This conductor takes 5.9 A out of a solar panel's laminate and up to a terminal in the junction box behind it. Positions are from the end cells' edge inward (y) and from the insulating mask on their backs rearward (z).

Inside, it is soldered under a bus ribbon that is 12 mm wide, centred at y 42 and 0.15 mm clear of the mask. It leaves through a slit in the backsheet, 3 mm wide, at y 54. The terminal's tongue is 12 mm wide, spans y 55.5 to 62, and has its rear face at z 9.95. During laminating, before the box is fitted, the outer end must lie flat on the backsheet; the box then goes on over it. Make 40,000 a year for -40 to +85 °C.

The part has to be flat once and bent later by hand, so soft copper ribbon suits it: cut to length from rolled stock and tinned, with no tool of its own.

At 12 x 0.15 mm it fills the space under the bus and carries 3.3 A/mm². It starts at y 36, the bus's near edge, so the joint covers the bus's full 12 mm width. At y 54 it turns up through the middle of the slit, with about 1.4 mm free on each side.

After the box is on, the tail is folded over the tongue. The last 8 mm run from y 54 to 62 and cover the tongue's whole 6.5 mm length for soldering. Both bends have a 1 mm radius, gentle for foil this thin.

The model, in FreeCAD:

```python
"""Lead out."""

import math

import FreeCAD as App
import Part
from FreeCAD import Vector

WALL = 1.2
GLASS_T, FRONT_T, CELL_T, REAR_T, BACK_T = 3.2, 0.45, 0.15, 0.6, 0.3  # front and rear: the encapsulant
BED = 0.4
FOIL_T = 0.15
RIBBON_W, RIBBON_R = 12, 1  # as thin as the foil: 3.3 A/mm2 at 5.9 A
BUS_IN = 42
LEAD_DROP = 54
LEAD_FOLD = 8
MASK_T = 0.15
BOND_T = 1
GLAND_Z = 9.5
CORE_D = 2.6
GLASS_Z = WALL + BED
CELL_Z = GLASS_Z + GLASS_T + FRONT_T
MASK_Z = CELL_Z + CELL_T
FOIL_Z = MASK_Z + MASK_T
SHEET_Z = MASK_Z + REAR_T
BACK_Z = SHEET_Z + BACK_T
BOX_Z = BACK_Z + BOND_T
TERMINAL_Z = GLAND_Z - CORE_D / 2
reach = BUS_IN

start, top = (reach - RIBBON_W / 2, FOIL_T / 2), BOX_Z + TERMINAL_Z - FOIL_Z + FOIL_T / 2


def point(y, z):
    return Vector(-RIBBON_W / 2, y, z)


def side(d):
    """One face line of the ribbon, d above its centre line."""
    y, z = start
    c = math.sqrt(0.5)
    low = point(LEAD_DROP - RIBBON_R, z + RIBBON_R)
    high = point(LEAD_DROP + RIBBON_R, top - RIBBON_R)
    r_low, r_high = RIBBON_R - d, RIBBON_R + d
    a = point(y, z + d)
    b = low + Vector(0, 0, -r_low)
    e = low + Vector(0, r_low, 0)
    f = high + Vector(0, -r_high, 0)
    g = high + Vector(0, 0, r_high)
    h = point(LEAD_DROP + LEAD_FOLD, top + d)
    return [
        Part.LineSegment(a, b).toShape(),
        Part.Arc(b, low + Vector(0, c * r_low, -c * r_low), e).toShape(),
        Part.LineSegment(e, f).toShape(),
        Part.Arc(f, high + Vector(0, -c * r_high, c * r_high), g).toShape(),
        Part.LineSegment(g, h).toShape(),
    ]


ends = [
    Part.makeLine(point(y, z - FOIL_T / 2), point(y, z + FOIL_T / 2))
    for y, z in (start, (LEAD_DROP + LEAD_FOLD, top))
]
edges = side(-FOIL_T / 2) + side(FOIL_T / 2) + ends
profile = Part.Face(Part.Wire(Part.sortEdges(edges)[0]))
ribbon = profile.extrude(Vector(RIBBON_W, 0, 0))

result = ribbon
Part.show(result)
```
